Each end of a guided cart has a soft bumper that hides a safety switch strip. At creep speed it is the last guard for a person's legs.

Requirements:
- Moving mass 700 kg at 5 m/min. After first touch the cart may run on by 24 mm, and the bumper must still be soft there.
- A touch at either corner must count too.
- It covers the front end face, 470 wide and 79 high, and the lowest 79 of the rear one, which is as wide but 156 high.
- It is fixed to a flat carrier, 456 x 50 x 5, which lies against that face.
- The switch strip sits on the carrier's front: 450 long, 25 high, 30 deep.
- It may stand out by no more than 60.
- Indoor floors, wet mopping, daily knocks.
- 400 a year, the same piece at both ends.

A person's leg calls for something soft through its whole depth, with a skin that sheds water. Self-skinning foam gives both in one moulding. The mould parts at the back, where both recesses open, so it needs no slides.

The bumper is 50 deep. The carrier takes 5 of that, which leaves 45 of foam and hollow strip for the 24 of run-on. The strip's channel is 452 x 27 and ends 15 behind the front face, so a touch soon reaches the switch. It runs almost the full width, with about 6 of foam round its corners, so corner hits count.

The carrier's recess is 457 x 51 and 5 deep, which lets the bumper's back lie flush and gives a rim for the glue. The ends are rounded at 25 and the long front edges at 14, so no sharp edge meets a shin.

CAD program (build123d, mm):

```python
"""Bumper."""

from build123d import *

def both(value):
    return (-value, value)


BODY_W = 470
SILL = 42
ALLOY_T = 5  # the carrier's thickness
HALF = BODY_W / 2
NOSE_TOP = 121
BUMPER_DEEP, BUMPER_H, BUMPER_END_R, BUMPER_EDGE_R = 50, NOSE_TOP - SILL, 25, 14
CARRIER_L = 456
CARRIER_H = 50
STRIP_SIZE = (30, 450, 25)


def block(xs, ys, zs, mode=Mode.ADD):
    """A box between two values on each axis."""
    with Locations(tuple(sum(pair) / 2 for pair in (xs, ys, zs))):
        Box(*(abs(b - a) for a, b in (xs, ys, zs)), mode=mode)


def bumper_shape():
    """The outside of a bumper; its back is x = 0."""
    with BuildPart(mode=Mode.PRIVATE) as cushion:
        block((-BUMPER_DEEP, 0), both(HALF), both(BUMPER_H / 2))
        fillet(cushion.edges().filter_by(Axis.Z).group_by(Axis.X)[0], BUMPER_END_R)
        fillet([e for e in cushion.edges() if abs(e.center().Z) > BUMPER_H / 2 - 0.1 and e.center().X < -0.1], BUMPER_EDGE_R)
    return cushion.part


with BuildPart() as bumper:
    add(bumper_shape())
    with BuildSketch(Plane.YZ):  # recess for the carrier
        RectangleRounded(CARRIER_L + 1, CARRIER_H + 1, 6)
    extrude(amount=-ALLOY_T, mode=Mode.SUBTRACT)
    with BuildSketch(Plane.YZ):  # channel for the switch strip
        RectangleRounded(STRIP_SIZE[1] + 2, STRIP_SIZE[2] + 2, 2)
    extrude(amount=-ALLOY_T - STRIP_SIZE[0], mode=Mode.SUBTRACT)

result = bumper.part
```
